Hog casings are gathered on this funnel while meat is pressed through it at up to 5.5 bar. The tip must be 16 mm outside, with at least 70 mm of nearly parallel tube behind it. The funnel sits on the end of a barrel whose rim is 54.4 mm across; inside the rim, a conical mouth narrows from 50 mm at 20 degrees a side to a 48 mm bore. A screwed collar clamps it there. The collar's hole is 36.8 mm at the face that presses on the funnel and narrows to 34.8 mm over the next 3.8 mm forward. The piston, 47.3 mm across, comes to within 2 mm of the rim and should stop on the funnel. It touches food and is washed by hand. Each gun comes with two, so make 100,000 a year.

Natural polypropylene suits food and washing, and one injection moulding can include the seal. A flange 54 mm across and 3 mm thick lies on the barrel's rim under the collar. Behind it a 2 mm spigot has the same 20 degree cone as the barrel's mouth, so tightening the collar wedges it shut without a loose gasket. The spigot's 44.5 mm bore leaves a ring for the piston to stop on.

From a 36 mm throat, which the collar's hole centres, a smooth curve leads into the tube 44 mm from the rim. The tube is then 83 mm long, for a total of 127 mm in front of the rim. It tapers 1 degree a side, enough to leave the mould and to let the casing slide off. The wall is 1.5 mm, which leaves a bore of about 13 mm at the tip. The tip's edges are rounded so they don't tear the casing.

CAD program (CadQuery, mm):

```python
"""Middle funnel."""

from math import radians, tan
import cadquery as cq

CHAMFER, GAP = 0.5, 0.2
MOUTH_D = 50
MOUTH_ANGLE = 20
FUNNELS = {"narrow": (13, 40), "middle": (16, 44), "wide": (19, 64)}
FUNNEL_L, FUNNEL_WALL, FUNNEL_TAPER, THROAT_D = 127, 1.5, 1, 36
FLANGE_D, FLANGE_T = 54, 3
SPIGOT_L, SPIGOT_BORE = 2, 44.5                             # a ring that seals in the barrel's mouth
size = "middle"

tip_d, flare_l = FUNNELS[size]
neck_r = tip_d / 2 + (FUNNEL_L - flare_l) * tan(radians(FUNNEL_TAPER))
spigot = [(MOUTH_D / 2, 0), (MOUTH_D / 2 - SPIGOT_L * tan(radians(MOUTH_ANGLE)), -SPIGOT_L), (SPIGOT_BORE / 2, -SPIGOT_L), (SPIGOT_BORE / 2 - CHAMFER, 0)]

slope = cq.Vector(neck_r - tip_d / 2, flare_l - FUNNEL_L, 0)
flare = cq.Edge.makeTangentArc(
    cq.Vector(neck_r, flare_l, 0), slope, cq.Vector(THROAT_D / 2, FLANGE_T, 0)
)
throat = cq.Edge.makeTangentArc(
    cq.Vector(neck_r - FUNNEL_WALL, flare_l, 0),
    slope,
    cq.Vector(THROAT_D / 2 - FUNNEL_WALL / 2, 0, 0),
)

section = cq.Sketch().segment((tip_d / 2, FUNNEL_L), (neck_r, flare_l)).edge(flare)
rim = [
    (THROAT_D / 2, FLANGE_T),
    (FLANGE_D / 2 - GAP / 2, FLANGE_T),
    (FLANGE_D / 2, 0),
    *spigot,
    (THROAT_D / 2 - FUNNEL_WALL / 2, 0),
]
for start, end in zip(rim, rim[1:]):
    section = section.segment(start, end)
section = (
    section.edge(throat)
    .segment((neck_r - FUNNEL_WALL, flare_l), (tip_d / 2 - FUNNEL_WALL, FUNNEL_L))
    .segment((tip_d / 2 - FUNNEL_WALL, FUNNEL_L), (tip_d / 2, FUNNEL_L))
    .assemble()
    .vertices(">Y")
    .fillet(FUNNEL_WALL / 3)
    .reset()
    .vertices(cq.selectors.BoxSelector((0, FLANGE_T - GAP, -1), (FLANGE_D, FLANGE_T + GAP, 1)))
    .fillet(CHAMFER)
    .reset()
)

result = cq.Workplane("XZ").placeSketch(section).revolve(360, (0, 0, 0), (0, 1, 0))
```
